On each side of a quadcopter frame a brace ties the front arm to the rear one, so that a knock on a motor doesn't twist the arm in its clamp. For the right side, measured from the frame's centre, M3 screws come down through the arms at (104.9, ±74.6) and (98.7, ±69.6) mm; there is no room to hold a nut below. The brace lies against the arms' undersides and sees up to 76 N of push or pull along its length. The frame rests on the ground here, in grass and grit. 20,000 a year, light and cheap.

Push is the hard case, since a thin strip buckles. At 7 x 3 mm and 139 mm between the inner screws, phenolic laminate with pinned ends would give way at π² x 7,000 x 15.75 / 139² = 56 N. Clamped flat by two screws at each end, it holds up to about four times that, 225 N. Pull gives 76 / 21 = 3.6 MPa. The waist lies 4.9 mm outside the middle of the screws, which adds up to 76 x 4.9 / 24.5 = 15 MPa if the ends can turn.

It is routed from 3 mm sheet. The ends widen inward into heels that surround both holes, and the inner edge runs into them on a 40 mm radius, so the waist has no sudden corner.

The holes are 4.2 mm, for press nuts from below, so nothing needs holding while the screws go in. The outline is the same toward front and rear, so one piece turned half round serves the other side.

The model, in FreeCAD:

```python
"""Brace."""

import math
import FreeCAD as App
import Part
from FreeCAD import Vector

BRACE_T = 3
NUT_HOLE = 4.2                      # shank of an M3 press nut
MOTOR_X, MOTOR_Y = 166, 134
ARM_ANGLE = 38.5
LUG_HOLES = (-84.8, -92.8)
LUG_OFFSET = 8.5
BRACE_X = 110.2
BRACE_W = 7
BRACE_FLARE = (48, 40)              # y where the inner edge turns in, and its radius
BRACE_HEEL = [(99, 63, 3), (93.8, 66, 2), (93.6, 72, 3), (105, 81, 3)]      # under the lug
BRACE_END = 78
ARM_PLANE = App.Placement(Vector(MOTOR_X, MOTOR_Y, 0), App.Rotation(Vector(0, 0, 1), ARM_ANGLE))


def on_frame(x, y):
    """A point of the rear right arm, in the frame's plan."""
    point = ARM_PLANE.multVec(Vector(x, y, 0))
    return point.x, point.y


def both_ends(half):
    """A whole outline from its half on +y."""
    return [*half, *[(x, -y, radius) for x, y, radius in reversed(half)]]


def rounded(corners):
    """The face inside corners (x, y, radius)."""
    points = [Vector(x, y, 0) for x, y, radius in corners]
    arcs = []
    for i, (x, y, radius) in enumerate(corners):
        corner = points[i]
        back = (points[i - 1] - corner).normalize()
        ahead = (points[(i + 1) % len(points)] - corner).normalize()
        inward = (back + ahead).normalize()
        half_angle = back.getAngle(ahead) / 2
        setback = radius / math.tan(half_angle)
        arcs.append((corner + back * setback,
                     corner + inward * (radius / math.sin(half_angle) - radius),
                     corner + ahead * setback))
    edges = []
    for i, (start, middle, end) in enumerate(arcs):
        edges.append(Part.LineSegment(arcs[i - 1][2], start).toShape())
        edges.append(Part.Arc(start, middle, end).toShape())
    return Part.Face(Part.Wire(edges))


BRACE_HOLES = [(x, side * y) for side in (1, -1) for x, y in (on_frame(u, -LUG_OFFSET) for u in LUG_HOLES)]

outline = rounded(both_ends([(BRACE_X - BRACE_W, *BRACE_FLARE), *BRACE_HEEL, (BRACE_X, BRACE_END, 3)]))
brace = outline.extrude(Vector(0, 0, BRACE_T))
for x, y in BRACE_HOLES:
    brace = brace.cut(Part.makeCylinder(NUT_HOLE / 2, BRACE_T + 2, Vector(x, y, -1)))

result = brace
Part.show(result)
```
